Between a hardened conical seat of 17 mm diameter and an aluminium plate, this thin piece lets a motor coupling shift sideways while it stays clamped. It lies in an upright pocket with round ends, 22 mm wide and 32 mm high; an M8 screw through the middle moves 6 mm up and down and 1 mm sideways from centre, the seat presses with 330 N, two such pieces work in one coupling and should let it slip well below 50 N, and only 0.6 mm of thickness is free. The makers need 240 a year.

Low friction under a steady load decides the material. Two faces at 330 N with a friction of about 0.05 slip at 33 N. I choose PTFE with carbon filling, because the bare polymer creeps more under load. It is greased on fitting.

The sheet is 0.5 mm thick, and the outline is cut straight from it without a tool. The window is 10 x 20 mm, the screw's full range. With the seat centred, about 68.5 mm² remains under it, so the pressure is 5 MPa.

Outside, the plate is 21.6 mm wide and follows the pocket's round ends until it is cut off square at 25 mm height. Those curved shoulders fit the pocket with 0.2 mm, so the plate can't travel with the screw. At the ends of the float the seat overhangs the plate by 2 mm, which I accept.

The model, in CadQuery:

```python
"""Slide plate. Carbon-filled PTFE, greased. On its two plates a coupling slips at about 33 N, so the rail keeps the side load."""

import cadquery as cq

SLIDER_D = 20
FLOAT, FLOAT_SIDE = 6, 1  # the slider floats so far up and down in its plate when the rail bends, and so far sideways
FLOAT_D, RECESS_D = 8 + 2 * FLOAT_SIDE, SLIDER_D + 2 * FLOAT_SIDE  # widths of the oblongs for the screw and for the slider
SLIDE_T, SLIDE_H, SLIDE_PLAY = 0.5, 25, 0.4  # a slide plate under each conical seat


def oblong(d):
    """Upright about the slider's axis, and as much longer than wide as the coupling floats."""
    return cq.Workplane("XY").slot2D(2 * (FLOAT - FLOAT_SIDE) + d, d, 90).extrude(SLIDE_T)


plate = (
    oblong(RECESS_D - SLIDE_PLAY)
    .intersect(cq.Workplane("XY").rect(RECESS_D, SLIDE_H).extrude(SLIDE_T))
    .cut(oblong(FLOAT_D))
)

result = plate
```
